This plate is the robot's base. Datum: robot centre, front −y; its underside is at z = 95.

From below:
- Casters at (±60, ±158), M5 on a 42 mm square.
- Battery tray, M5 at (±70, ±95).
- Two wheel frames, M6 at x = ±133 and ±151, y = ±81; they pass up within y = ±68.
- Tyres 165 × 45 at x = ±185, axle z = 82.5, rising 16 mm.

Through it: battery, 140 × 156, centred.

On top:
- Pillars, M6 from below, (±150, ±125).
- Servo driver, M4, 140 × 84 about y = −162.
- Power board, M3, 140 × 94 about y = 150.
- Four downward sensors at radius 222, ±26° and ±154° from the front: M3 28 apart, 12 mm eye.

Skirt brackets stand at y = ±227, let down from above; at x = 0 their nuts stand 2 mm inward, and at the front a range sensor's plug and its rising lead take 12 mm; skirt ribs, made to suit, take the rim at radius 236 to 240.

The loaded robot weighs 63 kg. We want at least 7 kg here, to keep the casters down in braking. 3,000 yearly.

The plate has to be a base and a low weight at once, so I use thick steel: 9.53 mm S235, laser-cut, then drilled and tapped in a jig and powder-coated. After all openings it weighs about 112,000 mm² × 9.53 × 7.85 g/cm³ = 8.4 kg.

The thickness also gives the M6 threads 1.6 diameters of engagement, so no nuts are needed for casters or frames.

One opening, 138 mm long, clears both wheel frames. Slots of 51 × 174 mm clear the tyres by 3 mm at each side and 4.5 mm at each end, even with the axle fully up. A 141.5 × 157.5 mm window locates the battery with 0.75 mm of play. What joins front and rear is then only the rim, 15 mm wide at its narrowest, which is another reason not to go thinner.

The outline is a 240 mm radius, cut flat at y = ±226.4 to clear the skirt brackets, with a notch at the middle of each flat.

The model, in FreeCAD:

```python
"""Floor plate. Its underside is at z = 0 here, and at z = 95 in the robot; x and y are the robot's."""

import math
import FreeCAD as App
import Part
from FreeCAD import Vector

FLOOR_T = 9.53  # 3/8 inch
DECK = 3.04  # 11 gauge
SHEET = 2.28  # 13 gauge
BEND_R = {DECK: 4, SHEET: 3}
CLEAR = {3: 3.4, 4: 4.5, 5: 5.5, 6: 6.6}  # ISO 273 medium
SKIRT_SEAT_Y = 230
WHEEL_X = 185
ROD_X = 142
TRAY_SCREW_PITCH = (140, 190)
YOKE_SCREW = 9
YOKE_Y = 64
FLANGE_SCREW_Y = 81
CASTER_X, CASTER_Y = 60, 158  # as far fore and aft as they can swivel, side by side, inside the skirt
CASTERS = [(i * CASTER_X, j * CASTER_Y) for j in (-1, 1) for i in (-1, 1)]
CASTER_HOLES = 42
FLOOR_R = 240
FLOOR_Y = SKIRT_SEAT_Y - DECK - 0.6
PILLARS = [(x, y) for y in (-125, 125) for x in (-150, 150)]
YOKE_WINDOW, WHEEL_WINDOW = 2 * (YOKE_Y + BEND_R[DECK] + 1), (51, 174)
BATTERY, BATTERY_PLAY = (140, 156, 182.5), 0.75
DRIVER_Y = -162
DRIVER_HOLES = (140, 84)
SENSOR_HOLES = 28
SENSOR_EYE = 12
DROP_R, DROP_ANGLES = 222, (-26, 26, -154, 154)
BOARDS = {"Power": ((0, 150), (150, 104)), "Control": ((0, -153), (100, 70)), "Door": ((0, -5), (90, 60))}  # middle and size
BOARD_EDGE = 5


def around(radius, degrees):
    """x and y on a circle, from the front toward +x."""
    return radius * math.sin(math.radians(degrees)), -radius * math.cos(math.radians(degrees))


def corners(width, depth, x=0, y=0):
    return [(x + i * width / 2, y + j * depth / 2) for j in (-1, 1) for i in (-1, 1)]


def board_holes(name):
    (x, y), (width, depth) = BOARDS[name]
    return corners(width - 2 * BOARD_EDGE, depth - 2 * BOARD_EDGE, x, y)


def holes(diameter, places):
    return [Part.makeCylinder(diameter / 2, FLOOR_T, Vector(p[0], p[1], 0)) for p in places]


def radial(radius, degrees):
    """A place on a circle, with x along the circle and y toward its middle."""
    return App.Placement(Vector(*around(radius, degrees), 0), App.Rotation(Vector(0, 0, 1), degrees))


def pair(place, pitch):
    return [place.multVec(Vector(s * pitch / 2, 0, 0)) for s in (-1, 1)]


def upright(shape):
    return [e for e in shape.Edges if e.BoundBox.ZLength > FLOOR_T / 2]


def window(width, depth, radius, x=0):
    """A block with rounded corners, centred on (x, 0)."""
    block = Part.makeBox(width, depth, FLOOR_T, Vector(x - width / 2, -depth / 2, 0))
    return block.makeFillet(radius, upright(block))


DROPS_AT = [radial(DROP_R, a) for a in DROP_ANGLES]
CASTER_SCREWS = [p for x, y in CASTERS for p in corners(CASTER_HOLES, CASTER_HOLES, x, y)]
TRAY_SCREWS = corners(*TRAY_SCREW_PITCH)
YOKE_SCREWS = [p for s in (-1, 1) for p in corners(2 * YOKE_SCREW, 2 * FLANGE_SCREW_Y, s * ROD_X)]

end_x = math.sqrt(FLOOR_R**2 - FLOOR_Y**2)
notch_r = 12  # room for the skirt brackets' nuts and the range sensor's plug
front_right, back_right = Vector(end_x, -FLOOR_Y, 0), Vector(end_x, FLOOR_Y, 0)
front_left, back_left = Vector(-end_x, -FLOOR_Y, 0), Vector(-end_x, FLOOR_Y, 0)
back_notch = [Vector(notch_r, FLOOR_Y, 0), Vector(0, FLOOR_Y - notch_r, 0), Vector(-notch_r, FLOOR_Y, 0)]
front_notch = [Vector(-notch_r, -FLOOR_Y, 0), Vector(0, notch_r - FLOOR_Y, 0), Vector(notch_r, -FLOOR_Y, 0)]
outline = Part.Wire([
    Part.Arc(front_right, Vector(FLOOR_R, 0, 0), back_right).toShape(),
    Part.LineSegment(back_right, back_notch[0]).toShape(),
    Part.Arc(*back_notch).toShape(),
    Part.LineSegment(back_notch[2], back_left).toShape(),
    Part.Arc(back_left, Vector(-FLOOR_R, 0, 0), front_left).toShape(),
    Part.LineSegment(front_left, front_notch[0]).toShape(),
    Part.Arc(*front_notch).toShape(),
    Part.LineSegment(front_notch[2], front_right).toShape(),
])
plate = Part.Face(outline).extrude(Vector(0, 0, FLOOR_T))

plate = plate.cut(Part.makeBox(2 * WHEEL_X, YOKE_WINDOW, FLOOR_T, Vector(-WHEEL_X, -YOKE_WINDOW / 2, 0)))
for x in (-WHEEL_X, WHEEL_X):
    plate = plate.cut(window(*WHEEL_WINDOW, 10, x))
plate = plate.cut(window(BATTERY[0] + 2 * BATTERY_PLAY, BATTERY[1] + 2 * BATTERY_PLAY, 3))
plate = plate.removeSplitter()
plate = plate.makeFillet(3, [e for e in upright(plate) if abs(abs(e.CenterOfMass.y) - YOKE_WINDOW / 2) < 0.01])

plate = plate.cut(
    holes(6, YOKE_SCREWS)
    + holes(5, CASTER_SCREWS + TRAY_SCREWS)
    + holes(CLEAR[6], PILLARS)
    + holes(4, corners(*DRIVER_HOLES, 0, DRIVER_Y))
    + holes(3, board_holes("Power") + [p for at in DROPS_AT for p in pair(at, SENSOR_HOLES)])
    + holes(SENSOR_EYE + 2, [at.Base for at in DROPS_AT])
)

result = plate
Part.show(result)
```
